- Narrow control panel at the right of a machine's front opening.
- Fits between slotted profiles 113 apart, in an opening 820 high. Datum: the opening's lower edge.
- Held by one M5 slot nut above and one below, on the centreline, 25 mm behind the frame's front.
- 22 mm controls on the centreline at 155, 225, 325 and 495, and an emergency stop at 425.
- Three USB sockets at 665, 715 and 765, bodies 15 × 7; a data socket at 45, body 20 × 11. Each has two M3 screws 28 apart.
- Someone may strike the stop with 100 N.
- Up to 36 mm of each control lies behind the face, with its cable.
- 30 a year, indoors.

The blow on the stop lands near mid-height of a panel held only at its ends, so stiffness decides the shape. Flat 1.5 mm sheet would give. With flanges 40 deep folded up all round it becomes a channel with a second moment of about 41,700 mm⁴, and 100 N bends it by roughly 0.13 mm.

It is laser-cut with every opening in one pass, then folded and powder coated. The control holes are 22.3 and the socket cut-outs 0.4 over size, which leaves room for the coat.

The tray measures 112 × 818.8. Half a millimetre each side lets it in between the profiles, and one 1.2 mm washer packs the top screw. Both M5 screws go through the end flanges, 24 behind the face, so the front stays free and sits 1 mm back from the frame.

The part in build123d (millimetres):

```python
"""Right button strip. The origin is the middle of its face; x runs to the right, y down and z into the machine.

The heights of controls and sockets are given from the floor. The opening's lower edge is 675 above it, at y = 409.4.
"""

import math
from build123d import *

UP = Vector(0, 0, 1)
FRONT = Vector(0, -1, 0)
SIDES = (-1, 1)
SHEET = 1.5
CLEAR = {3: 3.4, 4: 4.5, 5: 5.5, 6: 6.6, 8: 9, 10: 11, 12: 13.5}
WIDTH = 1320
BED_TOP = 625
PROFILE, GUARD_H, HEADER_H = 50, 1270, 300
GUARD_TOP = BED_TOP + GUARD_H
TOP_Z = GUARD_TOP - PROFILE / 2
LINTEL_Z = TOP_Z - PROFILE - HEADER_H
LONG_RAIL = WIDTH - 2 * PROFILE
OPENING = 894
JAMB_L = LINTEL_Z - PROFILE / 2 - BED_TOP
TRAY_SHIM = 1.2
STRIP_W, STRIP_H = (LONG_RAIL - OPENING) / 2 - PROFILE, JAMB_L - PROFILE - TRAY_SHIM
STRIP_Z = BED_TOP + PROFILE + STRIP_H / 2
TRAY_DEPTH = 40
TRAY_SET_BACK = 1
BUTTON_D = 22
STOP_Z, RESET_Z, USB_Z, DATA_Z, SOCKET_SCREWS = 1100, 1000, (1440, 1390, 1340), 720, 28
RIGHT_BUTTONS = {1170: "Amber lens", RESET_Z: "Steel lens", 900: "Red lens", 830: "Green lens"}
USB_CUT, DATA_CUT = (15, 7), (20, 11)
CUT = Mode.SUBTRACT


def spot(at=(0, 0, 0), z=UP, x=None, y=None):
    return Plane(Vector(at), x_dir=x if y is None else y.cross(z), z_dir=z).location


def rectangle(w, h, r=0, at=(0, 0)):
    return [(at[0] + a * w / 2, at[1] + b * h / 2, r) for a, b in ((-1, -1), (1, -1), (1, 1), (-1, 1))]


def outline(corners):
    """A sketch through corners (u, v) or (u, v, radius)."""
    runs = []
    for before, corner, after in zip([corners[-1], *corners], corners, [*corners[1:], corners[0]]):
        here, radius = Vector(*corner[:2]), corner[2] if len(corner) > 2 else 0
        a, b = (Vector(*before[:2]) - here).normalized(), (Vector(*after[:2]) - here).normalized()
        half = math.radians(a.get_angle(b)) / 2
        reach = radius / math.tan(half)
        runs.append((here + a * reach, here + (a + b).normalized() * (radius / math.sin(half) - radius), here + b * reach) if radius else (here,))
    edges = []
    for run, following in zip(runs, [*runs[1:], runs[0]]):
        if len(run) == 3:
            edges.append(Edge.make_three_point_arc(*run))
        if (run[-1] - following[0]).length > 1e-6:
            edges.append(Edge.make_line(run[-1], following[0]))
    return Face(Wire(edges))


def folded(line, t):
    """The section of a sheet that lies to the left of line, bent at an inside radius of one thickness."""
    points = [Vector(*p) for p in line]
    lefts = [UP.cross(b - a).normalized() for a, b in zip(points, points[1:])]
    near, far = [], []
    for point, a, b in zip(points, [lefts[0], *lefts], [*lefts, lefts[-1]]):
        turn, other = a.cross(b).Z, point + (a + b) * (t / (1 + a.dot(b)))
        radii = (0, 0) if abs(turn) < 1e-6 else (2 * t, t) if turn > 0 else (t, 2 * t)
        near.append((point.X, point.Y, radii[0]))
        far.append((other.X, other.Y, radii[1]))
    return near + far[::-1]


def prism(corners, start, end, plane=Plane.XY, mode=Mode.ADD):
    extrude(plane.offset(start) * outline(corners), end - start, dir=plane.z_dir, mode=mode)


def rods(points, way, d, length, mode=Mode.ADD):
    with Locations(*[spot(p, way) for p in points]):
        Cylinder(d / 2, length, align=(Align.CENTER, Align.CENTER, Align.MIN), mode=mode)


def cones(points, way, d, length):
    with Locations(*[spot(p, way) for p in points]):
        Cone(d / 2, 0, length, align=(Align.CENTER, Align.CENTER, Align.MIN), mode=CUT)


def drill(points, way, d, depth, blind=False, flat=False):
    rods(points, way, d, depth, CUT)
    if blind and not flat:
        cones([Vector(p) + way * depth for p in points], way, d, 0.3 * d)


def tray(w, h, depth, t):
    """A panel with its face on z = 0 and four flanges folded up."""
    prism(folded([(-w / 2, depth), (-w / 2, 0), (w / 2, 0), (w / 2, depth)], t), 2 * t - h / 2, h / 2 - 2 * t, Plane.XZ)
    prism(folded([(-h / 2, depth), (-h / 2, 0), (h / 2, 0), (h / 2, depth)], t), 2 * t - w / 2, w / 2 - 2 * t, Plane.YZ)


TRAY_SCREW = PROFILE / 2 - TRAY_SET_BACK


def flange_holes(places, h):
    for s in SIDES:
        drill([(x, s * h / 2, TRAY_SCREW) for x in places], FRONT * s, CLEAR[5], SHEET)


def button_strip(heights):
    tray(STRIP_W - 1, STRIP_H, TRAY_DEPTH, SHEET)
    flange_holes([0], STRIP_H)
    drill([(0, STRIP_Z - z, 0) for z in heights], UP, BUTTON_D + 0.3, SHEET)


with BuildPart() as part:
    button_strip([*RIGHT_BUTTONS, STOP_Z])
    for z, cut in [(z, USB_CUT) for z in USB_Z] + [(DATA_Z, DATA_CUT)]:
        prism(rectangle(cut[0] + 0.4, cut[1] + 0.4, 1, (0, STRIP_Z - z)), 0, SHEET, mode=CUT)
        drill([(s * SOCKET_SCREWS / 2, STRIP_Z - z, 0) for s in SIDES], UP, CLEAR[3], SHEET)

result = part.part
```
